Four of these brace a robot's square column against its foot plate, one in the middle of each face.

- The column's face is upright and the plate is level. They meet in a weld bead with 8 mm legs.
- The plate extends 85 mm from the column's face.
- A row of screws 60 mm from the face pulls the plate down with up to 5.0 kN. The nearest heads begin 37 mm to either side of the brace's middle plane.
- On one face a cable hole begins 237 mm above the plate.
- The cabinet interior is dry, but hands reach in for service.
- 1,200 a year are needed.

Two edges do the work, one along the column and one along the plate, so a flat triangular piece is enough. It is laser cut from 10 mm S235, the same family of steel as any structural tube, and welded on.

It runs 75 mm out, past the screw row, and 180 mm up, below the cable hole. The screws' 5.0 kN at 60 mm makes 300 N m. Over the 168 mm of edge left at the column that is about 6 MPa, so the brace adds stiffness with stress to spare.

The inner corner is cut off by 12 mm to pass over the 8 mm weld bead. The two outer tips end in flats of 15 mm: a sharp point would burn away in welding and catch a hand.

The laser leaves sharp edges along the slope and the two flats, where a hand can slide. Before the brace is welded on, these are ground off by 0.3 mm on both sides. The edges that are welded stay square.

CAD program (OpenSCAD, mm):

```openscad
// Gusset. It is drawn lying flat: x runs out from the column's face, y up from the foot plate, and z through the thickness.

$fn = 96;

gusset = [75, 180, 10];
edge_break = 0.3;  // ground on the cut edges that a hand meets
corner = 12;       // clears the weld between column and foot plate
flat = 15;         // width of the tips
eps = 1;

w = gusset[0];
h = gusset[1];
t = gusset[2];

module outline() {
    polygon([[corner, 0], [w, 0], [w, flat], [flat, h], [0, h], [0, corner]]);
}

// The outline with its slope and flats set back, the welded edges left in place.
module ground_outline() {
    intersection() {
        outline();
        offset(delta = -edge_break)
            polygon([[-eps, -eps], [w, -eps], [w, flat], [flat, h], [-eps, h]]);
    }
}

hull() {
    linear_extrude(height = t)
        ground_outline();
    translate([0, 0, edge_break])
        linear_extrude(height = t - 2 * edge_break)
            outline();
}
```
